In each finger of a gripper, this link pushes the tip carrier. Its pivots are 61 mm apart, on pins of 3.96 mm. Datum is the crank's pin, x toward the carrier's, y toward the screw side; widths are centred on the finger's mid-plane.

- **Crank pin:** a hub 8 mm in diameter and 17.5 wide sits in the middle. Two cranks lie outside, 29.6 mm apart.
- **Carrier pin:** the carrier is 17.5 mm wide and rounded to 10.5 mm. Its next pivot, 12 mm away, holds another link's eyes, 11 mm across, in the same planes as yours.
- **Strut:** 10 mm thick, it passes through the mid-plane. It comes from +y and crosses the line of pivots near x = 40, at 25°.

If one finger takes the whole drive, the link bears about 920 N in compression. It works indoors, near food. We make 2,000 a year.

The strut has to pass through the link, so it becomes two cheeks with a web, rather than one bar.

The cheeks are 18 mm apart, which leaves 0.25 mm a side round hub and carrier. They are 5.6 mm thick, 29.2 mm over all, and so run 0.2 mm inside the cranks.

The web may only stand where the strut isn't. At x = 7 to 24 the strut is still well to the +y side, so the web sits there, at the opposite edge and only 2.5 mm thick. It starts clear of the hub.

The eyes are 11 mm across. With the neighbour's eyes 12 mm away, that leaves 1 mm between them. Between the eyes the cheeks are 7 mm high: 920 / (2 × 7 × 5.6) = 12 MPa. In the eyes the pins press with 920 / (2 × 4 × 5.6) = 21 MPa.

It is milled from 7075-T6 plate on both sides. The eyes are reamed in line through both cheeks, so the pin doesn't bind, and the link is anodised.

The model, in FreeCAD:

```python
"""Outer link. Two cheeks and a web; the strut passes between the cheeks."""

import math

import FreeCAD as App
import Part
from FreeCAD import Vector

OUTER_L = 61
EYE_R = 5.5
PIN_D = 4
CHEEK = (9, 14.6)


def link_sketch(length, width):
    """A bar with an eye at each end."""
    radius = 6
    side = width / 2
    # centre of the fillet between bar and eye, seen from the eye
    cy = side + radius
    cx = math.sqrt((EYE_R + radius) ** 2 - cy ** 2)
    # where the fillet meets the eye, and the middle of its arc
    tx = cx * EYE_R / (EYE_R + radius)
    ty = cy * EYE_R / (EYE_R + radius)
    half = math.atan2(cx, cy) / 2
    mx = cx - radius * math.sin(half)
    my = cy - radius * math.cos(half)

    edges = []
    for x, d in ((0, 1), (length, -1)):
        # fillet, eye, fillet and the long side that leads to the other eye
        p1 = Vector(x + d * cx, -d * side, 0)
        p2 = Vector(x + d * tx, -d * ty, 0)
        p3 = Vector(x + d * tx, d * ty, 0)
        p4 = Vector(x + d * cx, d * side, 0)
        p5 = Vector(length - x - d * cx, d * side, 0)
        edges.append(Part.Arc(p1, Vector(x + d * mx, -d * my, 0), p2).toShape())
        edges.append(Part.Arc(p2, Vector(x - d * EYE_R, 0, 0), p3).toShape())
        edges.append(Part.Arc(p3, Vector(x + d * mx, d * my, 0), p4).toShape())
        edges.append(Part.LineSegment(p4, p5).toShape())
    return Part.Face(Part.Wire(edges))


part = link_sketch(OUTER_L, 7)
part.translate(Vector(0, 0, -CHEEK[1]))
part = part.extrude(Vector(0, 0, 2 * CHEEK[1]))
for x in (0, OUTER_L):
    part = part.cut(Part.makeCylinder(PIN_D / 2, 2 * CHEEK[1] + 2, Vector(x, 0, -CHEEK[1] - 1)))

for start, end in ((-20, 7), (24, 90)):
    window = Part.makeBox(end - start, 20, 2 * CHEEK[0], Vector(start, -10, -CHEEK[0]))
    window = window.makeFillet(3.2, [e for e in window.Edges if e.BoundBox.YLength > 1])
    part = part.cut(window)

part = part.cut(Part.makeBox(OUTER_L, 10, 2 * CHEEK[0], Vector(0, -1, -CHEEK[0])))

result = part.removeSplitter()
Part.show(result)
```
